- A shelf on which the upper run of a cable drag chain rolls to and fro.
- Datum: x from the machine's middle, y rearward from the front axle, z from the floor.
- The chain is 36 wide, at y = 92 to 128. It needs a flat surface at z = 275 from x = -63 to 260, and rolls on and off at both ends.
- The only support is the front lip of a lower tray: its face at y = 76, with clear holes for M4 at x = 69 and 95, z = 194.
- The chain's lower run lies beneath, up to z = 227, at the same y.
- A moving head passes in front, up to y = 69. A control box stands at y = 142.
- Loads: the chain with its cables, about 20 N, and now and then a hand with 100 N, as far out as x = 280.
- Cement dust and splashes. 150 a year.

Everything hangs on two screws at the front, so I fold shelf and leg from one piece of 2 mm stainless. The leg comes down ahead of the chain's lower run, 92 wide at the top and 44 at the foot.

A hand at x = 280 bends the shelf beside the leg with 100 N x 152 mm = 15 N m. A flat strip would see over 400 MPa and stay bent. A 16 mm lip folded down along the rear edge brings that to about 122 MPa, counting that so lopsided a section also bends sideways. The leg itself bends about its thin side: 100 N, 35 mm behind it, gives about 120 MPa at the foot, still below the 205 MPa yield.

Both ends turn down at 45 degrees for 22 mm, so the links roll on without catching. The leg's front face at y = 74 leaves 5 mm to the moving head. The two screws' heads stand in that gap: button heads, 2.2 high, leave 2.8 mm, where cap heads would leave only 1 mm, so the screws must be button heads. The shelf itself has no holes: nothing is fastened to it, and a screw's head there would stand in the chain's way. The laser's edges are brushed, since hands and cables touch them.

The model, in CadQuery:

```python
"""Upper tray."""

import math
import cadquery as cq

EDGE_BREAK = 0.3  # on cut edges that a hand meets
STEP_Z = 202
TRAY_T = 2
LOW_TRAY_Y = (76, 140)
LOW_TRAY_LIP = 17
HIGH_TRAY_X, HIGH_TRAY_Y, HIGH_TRAY_Z, HIGH_TRAY_TIP = (-85, 282), 132, 275, 22
HIGH_TRAY_LIP = 16  # stiffens its rear edge
LEG_TOP_X, LEG_FOOT_X = (36, 128), (60, 104)
CLEARANCE = {3: 3.4, 4: 4.5, 5: 5.5, 6: 6.6, 8: 9}


def row_of(count, pitch, middle=0):
    return [middle + (k - (count - 1) / 2) * pitch for k in range(count)]


def folded(plane, corners, t, width):
    """A sheet whose outer face runs anticlockwise through the corners, bent at an inner radius of t."""
    points = [cq.Vector(*c) for c in corners]
    normals = [cq.Vector(0, 0, 1).cross((b - a).normalized()) for a, b in zip(points, points[1:])]
    inner = [p + (a + b) * (t / (1 + a.dot(b))) for p, a, b in zip(points, [normals[0], *normals], [*normals, normals[-1]])]
    sheet = cq.Workplane(plane).polyline(points + inner[::-1]).close().extrude(width)
    for line, radius in ((points, 2 * t), (inner, t)):
        for p in line[1:-1]:
            middle = plane.toWorldCoords((p.x, p.y, width / 2))
            sheet = sheet.edges(cq.selectors.NearestToPointSelector(middle.toTuple())).fillet(radius)
    return sheet


def break_rim(sheet, t, size):
    """Breaks both corners of the cut edge round a sheet."""
    across = lambda edge: abs(edge.Length() - t) < 0.001
    return (
        sheet.faces()
        .filter(lambda face: face.Area() < 800 and any(map(across, face.Edges())))  # the rim, not the tray's flat
        .edges()
        .filter(lambda edge: not across(edge))
        .chamfer(size)
    )


def at_x(x):
    return cq.Plane.named("YZ", (x, 0, 0))


def at_y(y):
    return cq.Plane.named("XZ", (0, y, 0))


LEG_SCREWS = [(x, STEP_Z - 8) for x in row_of(2, 26, sum(LEG_FOOT_X) / 2)]

front, foot, tip = LOW_TRAY_Y[0] - TRAY_T, STEP_Z - LOW_TRAY_LIP + 1, HIGH_TRAY_TIP * math.sqrt(0.5)
edge, rear, root, (left, right) = front + 3 * TRAY_T, HIGH_TRAY_Y - 3 * TRAY_T, HIGH_TRAY_Z - 2 * TRAY_T, HIGH_TRAY_X

tray = folded(
    at_y(rear),
    [(right + tip, HIGH_TRAY_Z - tip), (right, HIGH_TRAY_Z), (left, HIGH_TRAY_Z), (left - tip, HIGH_TRAY_Z - tip)],
    TRAY_T,
    rear - edge,
)
lip = folded(
    at_x(left + HIGH_TRAY_TIP),
    [(HIGH_TRAY_Y, HIGH_TRAY_Z - HIGH_TRAY_LIP), (HIGH_TRAY_Y, HIGH_TRAY_Z), (rear, HIGH_TRAY_Z)],
    TRAY_T,
    right - left - 2 * HIGH_TRAY_TIP,
)
bend = folded(
    at_x(LEG_TOP_X[0]),
    [(edge, HIGH_TRAY_Z), (front, HIGH_TRAY_Z), (front, root - 6)],
    TRAY_T,
    LEG_TOP_X[1] - LEG_TOP_X[0],
)
leg = (
    cq.Workplane(at_y(front + TRAY_T))
    .polyline([(LEG_TOP_X[0], root - 6), (LEG_FOOT_X[0], foot), (LEG_FOOT_X[1], foot), (LEG_TOP_X[1], root - 6)])
    .close()
    .extrude(TRAY_T)
    .edges("|Y")
    .edges("<Z")
    .fillet(3)
)
part = break_rim(tray.union(lip).union(bend).union(leg), TRAY_T, EDGE_BREAK)

screws = cq.Workplane(at_y(front + TRAY_T)).pushPoints(LEG_SCREWS).circle(CLEARANCE[4] / 2).extrude(TRAY_T)
result = part.cut(screws)
```
